A log grab's two jaws each swing on one of these in a plate housing. Both pivots use the same piece. Positions are from the housing's middle, along the pivot's axis.

- Housing bores, 40 mm, from 140 to 180 mm on each side; the ends must not stand out.
- Greased bronze bushes for the jaw, 40 mm bore, from 107 to 137 mm on each side.
- At one pivot, a cylinder's base tube with a 40 mm bore fills the middle, ±104 mm. It pushes with 88 kN while the jaw pulls back with up to 100 kN.
- Held against turning and sliding by an 8 mm spring pin across each housing bore, nominally at ±165 mm. The housing is welded, so that spacing varies by a millimetre or so.
- A depot must be able to fit it by hand.
- 300 a year.

Between cylinder tube and jaw bush, each side passes 44 kN. Over a 40 mm section that is 35 MPa of shear. Bending is far greater: at worst, with the tube's push spread evenly along it, 44 kN acts on a lever of 122 - 52 = 70 mm, and 3080 N m / 6280 mm3 gives 490 MPa in the middle of the pin. The bush sees about 50 kN / (40 x 30 mm) = 42 MPa. Wear therefore matters as much as strength, so the pin is 42CrMo4, quenched and tempered to a yield strength of at least 650 MPa, turned, induction-hardened and ground to 39.94 mm.

It is 358 mm long, with 2 mm chamfers to lead it through. The end with the 8 mm hole is flush with its housing bore; the end with the 12 mm hole stops 2 mm inside its own at the nominal spacing. With 360 mm, flush at both ends, that second end would stand out by a millimetre in a housing welded a millimetre narrow, which isn't allowed. At 358 mm it still lies 1 mm inside there, and comes flush in a housing 2 mm narrow.

The locking holes need thought, because nobody can see them once the pin is in. A slot 6 mm wide across one end lies in line with them, so a screwdriver or flat bar turns the pin until the first spring pin enters its 8 mm hole. The second hole is 12 mm. Its spring pin is only a safeguard, and finds room even if the housing is up to 2 mm off.

CAD program (FreeCAD, mm):

```python
"""Pivot pin."""

import FreeCAD as App
import Part
from FreeCAD import Vector

PIN_PLAY = 0.06
LEAD_IN = 1
LOCK_D = 8
LOOSE_LOCK_D, SLOT_WIDE, SLOT_DEEP = 12, 6, 4  # in the jaw pins
HOUSING_Y = 150
PIN_D = 40
BOSS_L = 30
PIN_SHORT = 2  # keeps the pivot pin's loose end inside a housing that is welded narrow


def make_pin(length, locks, short=0):
    """A slot in the upper end, in line with the cross holes, turns it until the first spring pin goes in. A second hole is wide:
    its spring pin is only a safeguard, and finds room if the weldment is up to 2 mm off. The lower end stops short of the nominal length by as much as is asked."""
    pin = Part.makeCylinder((PIN_D - PIN_PLAY) / 2, length - short, Vector(0, 0, short - length / 2))
    pin = pin.makeChamfer(2 * LEAD_IN, [e for e in pin.Edges if isinstance(e.Curve, Part.Circle)])
    for z, d in locks:
        pin = pin.cut(Part.makeCylinder(d / 2, PIN_D, Vector(-PIN_D / 2, 0, z), Vector(1, 0, 0)))
    slot = Part.makeBox(PIN_D, SLOT_WIDE, SLOT_DEEP, Vector(-PIN_D / 2, -SLOT_WIDE / 2, length / 2 - SLOT_DEEP))
    return pin.cut(slot)


PIVOT_LOCK = HOUSING_Y + BOSS_L / 2
PIVOT_PIN = 2 * (HOUSING_Y + BOSS_L), ((PIVOT_LOCK, LOCK_D), (-PIVOT_LOCK, LOOSE_LOCK_D)), PIN_SHORT

result = make_pin(*PIVOT_PIN)
Part.show(result)
```
